Under the folded solar panels of a toy rover lies a sample bay. This lid covers it, and a child opens it with a fingertip. Datum: middle of the hinge axis; x across, y toward the bay's front, z up, in mm.

- Hinge: open saddles at x ±33.1 to ±35.4, floor 1.65 below the axis; a strip fitted later shuts them 1.7 above it. Sprung shoes on that strip press on the hinge from behind, and it stops the lid at 98°.
- Front support: ribs at x ±10 to ±12, top 0.45 below the axis. Above it they stand out to y 33.6.
- Bay front wall at y 35.3.
- Stowed panels overhead: from 4 above the axis, except for a gap 8 wide along the middle, which is covered at 7.4.
- The lid must stay at any angle.
- 100,000 a year.

The open saddles call for a hinge that drops in from above, so the lid's rear edge is a round bar, 3.2 mm thick, running out to x ±35.3. No loose pin is needed. The shoes brake this bar. The lid weighs about 4 g, and 0.04 N × 15 mm asks only 0.6 N mm of them.

It is a flat ABS injection moulding, 66 mm wide, reaching 33.4 mm from the axis, which leaves 0.2 mm to the ribs. The border is 2 mm thick and the sunk field 1.4 mm. The underside is plain at 0.4 mm below the axis, where the ribs carry it. The front corners are cut off by 6 mm.

For the finger there is a T-shaped tab on top. It is 7 mm wide, so it stands in the 8 mm gap between the stowed panels, and reaches 7.1 mm above the axis, under the cover at 7.4. It stands 14 mm back from the bay's wall, room enough for a child's fingertip.

The model, in CadQuery:

```python
"""Front lid."""

import math

import cadquery as cq

wall = 1.6
draft = 0.6
gap = 0.2  # beside a moving piece, and on the diameter of a hinge pin
tub_front = 41
rest_reach = 1.7
panel_t = 3.2
border_w = 2.4
wing_z = 65.6
lid_x, lid_y, lid_z, lid_skirt = 33, 4.1, 56.6, 1.2
strip_x = lid_x + gap + 2


def lid_leaf(length, corner):
    """The lid's plate with its hinge bar, from the hinge axis toward +y."""
    points = [
        (lid_x, 0),
        (lid_x, length - corner),
        (lid_x - corner, length),
        (corner - lid_x, length),
        (-lid_x, length - corner),
        (-lid_x, 0),
    ]
    leaf = (
        cq.Workplane("XY", origin=(0, 0, -panel_t / 2))
        .polyline(points)
        .close()
        .extrude(panel_t)
        .faces(">Z")
        .edges("not <Y")
        .chamfer(0.6)
    )
    for border, depth, s in ((border_w + 0.6, 0.6, 1), (1.6, lid_skirt, -1)):
        # The border is measured at the floor of the field, whose sides flare by 10 degrees
        rim = border - depth * math.tan(math.radians(10))
        field = (
            cq.Workplane("XY", origin=(0, 0, s * panel_t / 2))
            .polyline(points)
            .close()
            .offset2D(-rim, "intersection")
            .extrude(-s * depth, taper=10)
        )
        leaf = leaf.cut(field)
    # the hinge bar, whose ends lie in the saddles
    bar = (
        cq.Workplane("YZ")
        .circle(panel_t / 2)
        .extrude(strip_x + gap / 2, both=True)
        .faces("<X or >X")
        .chamfer(0.3)
    )
    return leaf.union(bar)


length = tub_front - wall - rest_reach - gap - lid_y

# plain underside
underside = cq.Workplane("XY", origin=(0, panel_t / 2, -panel_t)).box(
    2 * lid_x,
    length - panel_t / 2,
    lid_skirt + panel_t / 2,
    centered=(True, False, False),
)

# Finger tab, a fingertip's width from the front wall; it stands between the stowed panels
tab_z = 0.5
tab_h = wing_z - panel_t / 2 - 0.3 - lid_z - tab_z
grip_y = length - 12.7  # middle of the crosspiece
rib_end = length - 19
rib = (
    cq.Workplane("XY", origin=(0, (grip_y + rib_end) / 2, tab_z))
    .rect(1.4, grip_y - rib_end)
    .extrude(tab_h, taper=draft)
)
tab = (
    cq.Workplane("XY", origin=(0, grip_y, tab_z))
    .rect(7, 1.4)
    .extrude(tab_h, taper=draft)
    .union(rib)
    .faces(">Z")
    .edges()
    .fillet(0.3)
)

result = lid_leaf(length, 6).cut(underside).union(tab)
```
